Block on a robot's front cross tube. It joins the front jack's two side plates to the tube and carries the lower front pivots of a folding tool.

Datum: the middle of the tube's top face. The tube is 25.4 mm wide, front to back.
- One M8 bolt comes down through the block into a thread under the tube's top wall, at the datum.
- The jack's plates stand upright, inner faces 38.1 mm apart. Each has two M5 screws, 14 and 54 mm up, on the block's centre plane. They reach 11.2 mm past the plate's inner face.
- On each side an M6 pivot screw enters 34 mm up and 5.3 mm behind centre, reaching 10.9 mm in.

Lifting the robot pushes the block forwards with up to 1.3 kN. The pivots add up to 250 N. Students fit it with hand tools. Two a year, used indoors.

The plates fix the width at 38.1 mm and the tube suggests a depth of 25.4 mm. Both are stock sizes, so the block is sawn from 38.1 x 25.4 mm 6061 bar and only drilled. I cut it 63.5 mm high, which leaves 9.5 mm above the upper screws.

The M8 hole is 9 mm and runs the full height. Clamped with 12 kN, at a friction of 0.15, the block resists 1.8 kN of sliding, against 1.55 kN from the push and the pivots together.

The cross holes are drilled straight through and threaded from side to side, so each takes a screw at both ends. They cut into the M8 hole, which does no harm: the M5 tips stop 7.8 mm from the middle and the M6 tips 8.1 mm, while the bolt's hole reaches 4.5 mm. A jig keeps all the cross holes square to the plates.

CAD program (OpenSCAD, mm):

```openscad
// Upright foot.

$fn = 96;

CLEAR_8 = 9;
HALF_LENGTH = 435;
TUBE_W = 25.4;
TUBE_Y = HALF_LENGTH - TUBE_W / 2;
JACK_X = 19.05;
FOOT_BLOCK_H = 63.5;
FOOT_BLOCK_SCREWS = [14, 54];
FOOT_BLOCK_HINGE = 34;
FOLD_PIVOT_Y = 417;  // of the front links
eps = 0.1;

// A hole along the x axis through the whole block, at y and z.
module drilled(diameter, y, z) {
    translate([0, y, z])
        rotate([0, 90, 0])
            cylinder(d = diameter, h = 2 * JACK_X + 2 * eps, center = true);
}

difference() {
    translate([-JACK_X, -TUBE_W / 2, 0])
        cube([2 * JACK_X, TUBE_W, FOOT_BLOCK_H]);

    translate([0, 0, -eps])
        cylinder(d = CLEAR_8, h = FOOT_BLOCK_H + 2 * eps);

    for (z = FOOT_BLOCK_SCREWS)
        drilled(5, 0, z);

    drilled(6, FOLD_PIVOT_Y - TUBE_Y, FOOT_BLOCK_HINGE);
}
```
